- Front end of a servo motor: bolts it to a robot and carries the front bearing and shaft seal. Depths run back from the mounting face; x, y from the shaft axis, seen from the front.
- Robot: spigot 130 j6 × 3.5 high; four M10 screws with washers on a 165 circle, at 45°.
- Seal: 52 × 7, from 3 to 10 deep, on a 35 shaft.
- Bearing: 72 outside, from 13.5 to 30.5 deep. A wave spring, 63 to 71 across, fills the 2 mm ahead of it.
- Stator housing: meets at 30 deep; its 133.95 pilot enters 3.5, with a 130 × 1.5 O-ring at its end and a 130 nose inside that. One 3 mm dowel at (55.6, −43).
- Four M6 tie screws at (62, 39) and quarter turns; tips 10 deep.
- Coil ends fill 80.4 to 125 across, from 21 deep.
- Loads: 1,570 N at the bearing, 42 N m.
- −20 to 100 °C, IP65; 3,000 a year.

The shield joins a wide flange to a small bearing seat, with room for coil ends between them. At 3,000 a year that hollow shape is die-cast in A380, then turned on its fits.

The bearing hub reaches back inside the coil ends. At 77.4 mm outside, plus draft, it clears their 80.4 mm bore by at least 1.3 mm and leaves 2.7 mm of wall round the bearing. Twelve ribs, ending 16 mm deep and so 5 mm short of the coils, carry the 1,570 N from hub to rim.

Thick spots would cast badly. A groove cores out the hub between seal and spring; it ends at 63 mm, where the spring's seat begins. The lobes are hollow, and the 11.5 mm flange has pockets on both sides of each full-height screw boss. Each boss is spot-faced to 21 mm for its washer.

The tie screws' threads start 7 mm inside the joint and hold over 13 mm, about twice the screw's diameter.

The model, in CadQuery:

```python
"""Front shield."""

import math
import cadquery as cq

FLANGE, FLANGE_CORNER_D, FLANGE_T = 140, 186, 11.5
BOLT_CIRCLE, BOLT_HOLE_D = 165, 11
SPOT_D, SPOT_DEPTH = 21, 0.4  # a seat for an ISO 7089 M10 washer behind each hole
SPIGOT_D, SPIGOT_H = 130, 3.5
RELIEF_OUT_D, RELIEF_IN_D, RELIEF_FLOOR = 99, 83, 1
RECESS_D, RECESS_FLOOR = 61, -1
PIN_CIRCLE, PIN_HOLE_D, PIN_HOLE_DEPTH = 76, 2.5, 3
BODY_HALF, SIDE_R, DIP_R = 69, 170, 8
LOBE_R, LOBE_OFFSET, FLANK_DRAFT = 11.5, 34.5, 3
VALLEY, VALLEY_R = 71, 2
HOUSING_FRONT = -30
BOSS_R = 7
SCREW_X, SCREW_Y = BODY_HALF - BOSS_R, LOBE_OFFSET + LOBE_R - BOSS_R
STOCK, DRAFT, CORE_DRAFT, LEAD_IN = 0.6, 1, 2, 0.3
JOINT_D = 134
HOUSING_STEP = HOUSING_FRONT + 3.5
CORD_ROOM = 1.15
DOWEL_D = 3
DOWEL_AT = (55.6, -43)
DOWEL_SEAT_D = 2.98
DOWEL_OUT = 4
FRONT_DOWEL_LENGTH = 10
FRONT_WALL, FRONT_HUB_D, FRONT_RIB_END, RIB = -1.8, 77.4, -16, 3
POCKET_IN, POCKET_IN_D, POCKET_OUT, POCKET_OUT_D, POCKET_FLOOR = (54.3, 48.1), 2, (65.5, 46.9), 3.5, -6
LOBE_FLOOR, HUB_GROOVE_IN_D, HUB_GROOVE_OUT_D, HUB_GROOVE_FLOOR = -3, 56.6, 63, -3
LOBE_CORE_D = 7.4
SIDE_CORE_D = 5.5
SIDE_CORE_AT = (64, 30.8)
PITCH = {3: 0.5, 4: 0.7, 5: 0.8, 6: 1}
TIE_LEAD = 7
TIE_THREAD = 22
STATOR_D = 130
FRONT_BEARING = (35, 72, 17, 11)
SEAL_D = 52
SEAL_FLOOR = -10
SPRING_FLOOR = -11.5
SHOULDER_D = 46


def around(radius, count, start=0.0):
    """Places at even steps on a circle."""
    angles = [math.radians(start + 360 * k / count) for k in range(count)]
    return [(radius * math.cos(a), radius * math.sin(a)) for a in angles]


def pinwheel(x, y):
    """One place in each quarter of the body."""
    return [(x, y), (-y, x), (-x, -y), (y, -x)]


TIE_SCREWS, REAR_SCREWS = pinwheel(SCREW_X, SCREW_Y), pinwheel(SCREW_Y, SCREW_X)
BOLT_HOLES, PIN_HOLES = around(BOLT_CIRCLE / 2, 4, 45), around(PIN_CIRCLE / 2, 4, 45)


def lean(length, degrees=DRAFT):
    """How far a drafted wall leans over a length."""
    return abs(length) * math.tan(math.radians(degrees))


def rotated(v, degrees):
    """A vector turned about z."""
    c, s = math.cos(math.radians(degrees)), math.sin(math.radians(degrees))
    return cq.Vector(v.x * c - v.y * s, v.x * s + v.y * c)


def copies(tool, places):
    """The same tool at each (x, y) place."""
    return cq.Workplane("XY").pushPoints(places).eachpoint(lambda loc: tool.val().moved(loc))


def ring(tool, count):
    """The same tool at even turns about z."""
    return cq.Workplane("XY").polarArray(0, 0, 360, count).eachpoint(lambda loc: tool.val().moved(loc))


def turned(points, round_at=(), radius=1.5):
    """A round piece with a half section through (radius, z) points; the corners listed in round_at are filleted."""
    half = cq.Sketch().polygon([*points, points[0]])
    for k in round_at:
        corner = cq.selectors.NearestToPointSelector((*points[k], 0))
        half = half.vertices(corner).fillet(radius).reset()
    return cq.Workplane("XZ").placeSketch(half).revolve(360, (0, 0, 0), (0, 1, 0))


def tap_drill_depth(size, thread):
    """Depth of the full core diameter under a blind thread."""
    return thread + 2 * PITCH[size]


def blind_hole(d, depth, core_d=None, core_depth=None):
    """A drilled hole from z = 0 down, with the point of a 118 degree drill; with a core, a tapped one."""
    r, end = (core_d or d) / 2, core_depth or depth
    step = [(d / 2, -depth), (r, -depth)] if core_d else []
    return turned([(0, 0), (d / 2, 0), *step, (r, -end), (0, -end - r / math.tan(math.radians(59)))])


def tapped_hole(size, thread):
    return blind_hole(size, thread, size - PITCH[size], tap_drill_depth(size, thread))


def pin(d, z0, z1, degrees=CORE_DRAFT):
    """A drafted boss or core pin that is d across at z0 and narrows toward z1."""
    return turned([(0, z0), (d / 2, z0), (d / 2 - lean(z1 - z0, degrees), z1), (0, z1)])


def oblong(a, a_d, b, b_d):
    """The section of a core: two circles and the tangents between them."""
    a, b = cq.Vector(*a), cq.Vector(*b)
    way = (b - a).normalized()
    angle = math.degrees(math.acos((a_d - b_d) / 2 / (b - a).Length))
    left, right = rotated(way, angle), rotated(way, -angle)
    at = lambda centre, out, d: (centre.x + out.x * d / 2, centre.y + out.y * d / 2)
    outline = (
        cq.Workplane("XY")
        .moveTo(*at(a, right, a_d))
        .lineTo(*at(b, right, b_d))
        .threePointArc(at(b, way, b_d), at(b, left, b_d))
        .lineTo(*at(a, left, a_d))
        .threePointArc(at(a, way * -1, a_d), at(a, right, a_d))
        .close()
    )
    return cq.Sketch().face(outline.val())


def core(shape, z0, z1, degrees=DRAFT):
    """A drafted core of any section, which narrows from z0 toward z1."""
    return cq.Workplane("XY", origin=(0, 0, z0)).placeSketch(shape).extrude(z1 - z0, taper=degrees)


def rib(r0, r1, z0, z1):
    """A drafted rib along x that stands on the wall at z0."""
    half = RIB / 2 + lean(z1 - z0, CORE_DRAFT)
    return (
        cq.Workplane("YZ", origin=(r0, 0, 0))
        .polyline([(-half, z0), (half, z0), (RIB / 2, z1), (-RIB / 2, z1)])
        .close()
        .extrude(r1 - r0)
    )


def facing_rear(hole, z):
    """Turns a hole to enter from behind, at z."""
    return hole.rotate((0, 0, 0), (1, 0, 0), 180).translate((0, 0, z))


def body_outline(grow=0.0):
    """The outline that all sections of the body share."""
    crown, lobe = cq.Vector(BODY_HALF - SIDE_R, 0), cq.Vector(BODY_HALF - LOBE_R, LOBE_OFFSET)
    reach, far, near = lobe - crown, SIDE_R + DIP_R, LOBE_R + DIP_R
    swing = math.degrees(math.acos((far**2 + reach.Length**2 - near**2) / (2 * far * reach.Length)))
    dip = crown + rotated(reach.normalized(), -swing) * far
    dip_start = crown + (dip - crown).normalized() * (SIDE_R + grow)
    dip_end = lobe + (dip - lobe).normalized() * (LOBE_R + grow)
    dip_middle = dip + ((dip_start - dip) + (dip_end - dip)).normalized() * (DIP_R - grow)
    flank = rotated(cq.Vector(0, 1), -FLANK_DRAFT)
    shoulder, way = lobe + flank * (LOBE_R + grow), rotated(flank, 90)
    crease = shoulder + way * (((VALLEY + grow) * math.sqrt(2) - shoulder.x - shoulder.y) / (way.x + way.y))
    summit = lobe + cq.Vector(LOBE_R + grow, 0)
    side_middle = cq.Vector(BODY_HALF + grow, 0)

    def at(p, turn, side=1):
        place = rotated(cq.Vector(p.x, side * p.y), turn)
        return place.x, place.y

    outline = cq.Workplane("XY").moveTo(*at(dip_start, 0, -1))
    for turn in (0, 90, 180, 270):
        after = (turn + 90) % 360
        outline = (
            outline.threePointArc(at(side_middle, turn), at(dip_start, turn))
            .threePointArc(at(dip_middle, turn), at(dip_end, turn))
            .threePointArc(at(summit, turn), at(shoulder, turn))
            .lineTo(*at(crease, turn))
            .lineTo(*at(crease, after, -1))
            .lineTo(*at(shoulder, after, -1))
            .threePointArc(at(summit, after, -1), at(dip_end, after, -1))
            .threePointArc(at(dip_middle, after, -1), at(dip_start, after, -1))
        )
    wire = outline.close().val()
    creases = [v for v in wire.Vertices() if abs(v.Center().Length - crease.Length) < 1e-4]
    return cq.Sketch().face(wire.fillet2D(VALLEY_R - grow, creases))


FRONT_SOCKET_FLOOR = HOUSING_STEP + CORD_ROOM
SHOULDER_FRONT = (SEAL_FLOOR + SPRING_FLOOR) / 2
FRONT_DOWEL_DEPTH = FRONT_DOWEL_LENGTH - DOWEL_OUT + 0.5


def flange_outline():
    return cq.Sketch().rect(FLANGE, FLANGE).circle(FLANGE_CORNER_D / 2, mode="i").vertices().fillet(2).reset()


def front_shield_room():
    """The hollow round the bearing hub, with twelve ribs standing in it"""
    mouth, hub_end, floor = HOUSING_FRONT - STOCK - 1, HOUSING_FRONT - STOCK, FRONT_SOCKET_FLOOR - STOCK
    wall, hub, socket = STATOR_D / 2 + 0.2, FRONT_HUB_D / 2, JOINT_D / 2 - STOCK
    room = turned([(0, mouth), (socket, mouth), (socket - 0.3, floor), (wall, floor), (wall - lean(floor, 0.7), FRONT_WALL),
                   (hub + lean(hub_end), FRONT_WALL), (hub, hub_end), (0, hub_end)], (4, 5), 1.2)
    room = room.cut(ring(rib(hub - 1, wall + 1, FRONT_WALL + 1, FRONT_RIB_END), 12))
    flanks = room.faces("%PLANE").filter(lambda face: abs(face.normalAt().z) < 0.2)
    return flanks.edges().filter(lambda edge: edge.Center().z > FRONT_RIB_END + 0.1).fillet(1)


def front_shield_casting():
    """Flange, front wall, ribbed bearing hub and a short length of the body, with machining stock."""
    face, mouth = SPIGOT_H + STOCK, HOUSING_FRONT - STOCK
    bearing, seal, recess, throat = (d / 2 - STOCK for d in (FRONT_BEARING[1], SEAL_D, RECESS_D, SHOULDER_D))
    bore = [(0, mouth), (bearing + 0.3, mouth), (bearing - 0.3, SPRING_FLOOR - STOCK), (throat + 0.2, SPRING_FLOOR - STOCK), (throat, SHOULDER_FRONT),
            (throat + 0.2, SEAL_FLOOR + STOCK), (seal - 0.1, SEAL_FLOOR + STOCK), (seal + 0.3, RECESS_FLOOR + STOCK), (recess - 0.1, RECESS_FLOOR + STOCK), (recess + 0.2, face), (0, face)]
    relief = [(RELIEF_IN_D / 2 - 0.1, face), (RELIEF_IN_D / 2 + 0.5, RELIEF_FLOOR), (RELIEF_OUT_D / 2 - 0.5, RELIEF_FLOOR), (RELIEF_OUT_D / 2 + 0.1, face)]
    inner, outer, slope = HUB_GROOVE_IN_D / 2, HUB_GROOVE_OUT_D / 2, lean(HUB_GROOVE_FLOOR - SPRING_FLOOR, CORE_DRAFT)
    groove = [(inner, SPRING_FLOOR - STOCK), (inner + slope, HUB_GROOVE_FLOOR), (outer - slope, HUB_GROOVE_FLOOR), (outer, SPRING_FLOOR - STOCK)]
    casting = (
        core(flange_outline(), STOCK, -FLANGE_T)
        .union(core(body_outline(0.3), -FLANGE_T, mouth))
        .union(pin(SPIGOT_D + 2 * STOCK + 0.3, STOCK, face))
        .cut(front_shield_room())
        .cut(turned(bore))
        .cut(turned(relief, (1, 2), 0.8))
        .cut(turned(groove, (1, 2), 0.6))  # cores the hub out between the seal and the spring's seat
    )
    # the lobes are cored out
    for way in (1, -1):  # and the flange on both sides of each screw's full-height boss; the valley between stays solid
        pocket = oblong(POCKET_IN[::way], POCKET_IN_D, POCKET_OUT[::way], POCKET_OUT_D)
        casting = casting.cut(ring(core(pocket, -FLANGE_T, POCKET_FLOOR, CORE_DRAFT), 4))
    lobe = oblong(REAR_SCREWS[0], LOBE_CORE_D, SIDE_CORE_AT[::-1], SIDE_CORE_D)
    return (
        casting.cut(ring(core(lobe, mouth, LOBE_FLOOR), 4))
        .cut(copies(pin(SIDE_CORE_D, mouth, LOBE_FLOOR, 1.3), pinwheel(*SIDE_CORE_AT)))
        .cut(copies(pin(LOBE_CORE_D, mouth, HOUSING_FRONT + TIE_LEAD), TIE_SCREWS))
        .cut(copies(pin(4.9, HOUSING_FRONT + TIE_LEAD, LOBE_FLOOR, DRAFT), TIE_SCREWS))
        .cut(copies(pin(BOLT_HOLE_D - STOCK, -FLANGE_T, STOCK, 3), BOLT_HOLES))
    )


def chamfered(points, corners, size=LEAD_IN):
    """A turned contour with the listed corners chamfered."""
    out = []
    for k, point in enumerate(points):
        here = cq.Vector(*point)
        out += [(here + (cq.Vector(*points[n]) - here).normalized() * size).toTuple()[:2] for n in (k - 1, k + 1)] if k in corners else [point]
    return out


FLANGE_CUT = chamfered([(RECESS_D / 2 - 2, SPIGOT_H), (SPIGOT_D / 2, SPIGOT_H), (SPIGOT_D / 2, 0), (FLANGE_CORNER_D / 2 + 1, 0)], (1,), 0.5)
SEAL_CUT = chamfered([(RECESS_D / 2 + 1, SPIGOT_H), (RECESS_D / 2, SPIGOT_H), (RECESS_D / 2, RECESS_FLOOR), (SEAL_D / 2, RECESS_FLOOR), (SEAL_D / 2, SEAL_FLOOR),
                      (SHOULDER_D / 2, SEAL_FLOOR), (SHOULDER_D / 2, SPRING_FLOOR - 1)], (1, 3), 0.5)
FRONT_SEAT_CUT = chamfered([(FRONT_HUB_D / 2 + 1, HOUSING_FRONT), (FRONT_BEARING[1] / 2, HOUSING_FRONT), (FRONT_BEARING[1] / 2, SPRING_FLOOR), (SHOULDER_D / 2 - 1, SPRING_FLOOR)], (1,), 0.5)
FRONT_SOCKET_CUT = chamfered([(81, HOUSING_FRONT), (JOINT_D / 2, HOUSING_FRONT), (JOINT_D / 2, FRONT_SOCKET_FLOOR), (STATOR_D / 2 - 0.5, FRONT_SOCKET_FLOOR)], (1,))


def beyond(cut, z):
    """All that lies between a turned contour and the plane z."""
    return turned([(cut[0][0], z), *cut, (cut[-1][0], z)])


flange_rear = cq.Workplane(cq.Plane(origin=(0, 0, -FLANGE_T), xDir=(1, 0, 0), normal=(0, 0, -1)))
dowel_hole = blind_hole(DOWEL_SEAT_D, FRONT_DOWEL_DEPTH, DOWEL_D - 0.2, FRONT_DOWEL_DEPTH + 1)

shield = (
    front_shield_casting()
    .cut(beyond(FLANGE_CUT, SPIGOT_H + 2))
    .cut(beyond([*SEAL_CUT, (0, SEAL_CUT[-1][1])], SPIGOT_H + 2))
    .cut(beyond(FRONT_SEAT_CUT, HOUSING_FRONT - 2))
    .cut(beyond(FRONT_SOCKET_CUT, HOUSING_FRONT - 2))
    .copyWorkplane(flange_rear)
    .pushPoints(BOLT_HOLES)
    .cboreHole(BOLT_HOLE_D, SPOT_D, SPOT_DEPTH)
    .cut(copies(blind_hole(PIN_HOLE_D, PIN_HOLE_DEPTH).translate((0, 0, SPIGOT_H)), PIN_HOLES))
    .cut(copies(facing_rear(tapped_hole(6, TIE_THREAD), HOUSING_FRONT), TIE_SCREWS))
    .cut(copies(facing_rear(dowel_hole, HOUSING_FRONT), [DOWEL_AT]))
)

result = shield
```
